On top of a sweeping robot sits a shallow plastic cover with a deck over it and a sensor mast rising through both. They need a seat.

Datum: the mast's axis; x runs rearward.
- The cover's top is 790 × 522 mm outside, from x = −502 to 288. Its corner radii are 140 mm in front and 160 behind, its wall 3.5 mm, leaning outward by 9.5° on the way down, its inner edge radius 8.5 mm. Its flange reaches 28 mm inward and lies on the seat.
- Twelve M4 screws come from above: at x = −382, −224, −162 and 72, y = ±243; and at x = −484 and 270, y = ±100. No nuts can be reached.
- Six 25 mm square steel posts carry the seat: at x = −362, 0 and 138, with y = ±240, ±55 and ±240.
- The mast's two 25 mm posts stand on it at x = 0, y = ±55. A 400 N push acts 340 mm up.
- Leads of 7 and 3 mm rise at the datum.
- Outdoors; 200 a year.

I cut the whole seat as one flat ring with a bridge across it, so one piece takes all twelve screws and ties all eight posts together.

The ring's outer edge stays 8 mm inside the cover's wall, about level with the start of its inner radius, so the flange lies flat. The ring is about 20 mm wide, and the screws sit 6 to 7.6 mm from its outer edge. The plate is 4 mm S235: M4 tapped straight into it has one diameter of thread, enough for plastic covers, and no nuts are needed.

An 80 mm wide bridge carries the mast. The push makes 400 × 0.34 = 136 N m, which 4 mm plate couldn't take in bending. It needn't, since the mast's posts stand exactly over two of the posts below, and the plate is only clamped between them. A 50 mm hole at the datum passes the leads with their plugs.

It is welded to the posts and powder-coated with the frame. But the four outer posts are wider than a plain 20 mm ring: they would stand out 2 mm beyond it outside and 3 mm inside, so their 2 mm walls would barely touch it outside and miss it inside. The ring therefore reaches 8 mm further in at each of them, over a length of 40 mm, so that they can be welded on three sides. Outside it can't grow, since the cover's inner radius starts there; the three sides give each post some 70 mm of weld, enough for plastic covers.

The part in CadQuery (millimetres):

```python
"""Deck frame. The mast's axis is at x = 262, y = 0, and the plate's underside at z = 0."""

import math
import cadquery as cq

SIDES = (-1, 1)  # left, right
WALL = 3.5
DECK_Z = 1122
BAND_FRONT, BAND_REAR, BAND_HALF, BAND_R, BAND_DRAFT = -240, 550, 261, (140, 160), 9.5  # the cover at its top; last, its walls' lean in degrees
DECK_SCREWS = [(x, s * 243) for x in (-120, 38, 100, 334) for s in SIDES] + [(x, s * 100) for x in (-222, 532) for s in SIDES]
TOWER_X = 262
POST_X, DECK_POST_Y = (-100, 400), 240  # the four outer posts


def cos(degrees):
    return math.cos(math.radians(degrees))


def tan(degrees):
    return math.tan(math.radians(degrees))


def band_plate(z, thickness, inset=0):
    """A flat piece with the cover's outline at a height."""
    left = inset / cos(BAND_DRAFT) - (BAND_TOP_Z - z) * tan(BAND_DRAFT)
    return (
        cq.Workplane("XY")
        .center((BAND_FRONT + BAND_REAR) / 2, 0)
        .rect(BAND_REAR - BAND_FRONT - 2 * left, 2 * (BAND_HALF - left))
        .extrude(thickness)
        .edges("|Z and <X")
        .fillet(BAND_R[0] - left)
        .edges("|Z and >X")
        .fillet(BAND_R[1] - left)
    )


BAND_TOP_Z = DECK_Z - WALL
FRAME_T = 4
DECK_FRAME_Z = BAND_TOP_Z - WALL - FRAME_T

tower_strip = cq.Workplane("XY").center(TOWER_X, 0).rect(80, 2 * DECK_POST_Y).extrude(FRAME_T)
post_pads = (  # wider inward, to weld the outer posts on three sides
    cq.Workplane("XY")
    .pushPoints([(x, s * (DECK_POST_Y - 7.5)) for x in POST_X for s in SIDES])
    .rect(40, 20)
    .extrude(FRAME_T)
)

result = (
    band_plate(DECK_FRAME_Z, FRAME_T, WALL + 8)
    .cut(band_plate(BAND_TOP_Z, FRAME_T, 30))
    .union(tower_strip)
    .union(post_pads)
    .faces(">Z")
    .workplane(origin=(0, 0, 0))
    .pushPoints(DECK_SCREWS)
    .hole(4)
    .faces(">Z")
    .workplane(origin=(0, 0, 0))
    .pushPoints([(TOWER_X, 0)])
    .hole(50)
)
```
